The camera bay in the nose of an indoor inspection drone is open round the lens and needs closing against dust and stray light, 100 times a year. The bay is 19 mm wide between two walls 1 mm thick and 30 mm high between two decks; at mid-height each wall has a window 3.1 mm from front to back and 8.9 mm high, and a 14 mm lens barrel passes through the middle of the bay. It carries nothing but its own weight, and it goes over the lens before the walls close on it.

Since the walls close on it from both sides, this piece can hang in their windows and needs no screws. It is a flat plate, 18.7 x 29.7 mm, with a tab on each side 8 mm high. Over the tabs it measures 20.7 mm, so they end just inside the walls' outer faces.

The thickness is 2.6 mm, which leaves 0.5 mm in the windows. The lens hole is 14.3 mm, with a 0.3 mm chamfer on the side where the barrel enters. Beside the hole, at the tabs, 3.2 mm of material remains, enough for a part without load. The lower edge runs straight, since nothing has to pass there. Even a small round notch, 1.2 mm in radius, would leave dust and light an opening 2.4 mm wide and 1.2 mm high, where the gaps round the plate are 0.15 mm.

I print it flat and solid in black PETG, which reflects little light into the lens. Lying flat, it needs no supports.

The model, in CadQuery:

```python
"""Bezel. Closes the bay round the front lens; its tabs sit in the windows of the bay's walls.

Drawn lying flat, with the origin on the lens's axis: +Y is up in the bay, and the barrel enters from the face at Z = 0.
"""

import cadquery as cq

PLATE_GAP = 30
LEAD_IN = 0.3  # chamfer of the lens hole
PANEL_T = 1
CAMERA_W = 19  # micro camera case, M2 side holes
LENS_D = 14  # M12 lens
BEZEL_T = 2.6
BEZEL_TAB_L = 8
PRINT_PLAY = 0.3

tabs = cq.Workplane("XY").rect(CAMERA_W + 2 * PANEL_T - PRINT_PLAY, BEZEL_TAB_L).extrude(BEZEL_T)

bezel = (
    cq.Workplane("XY")
    .rect(CAMERA_W - PRINT_PLAY, PLATE_GAP - PRINT_PLAY)
    .extrude(BEZEL_T)
    .union(tabs)
    .faces(">Z")
    .workplane(origin=(0, 0, 0))
    .hole(LENS_D + PRINT_PLAY)
    .faces("<Z")
    .edges("%CIRCLE")
    .chamfer(LEAD_IN)  # the lens enters here
)

result = bezel
```
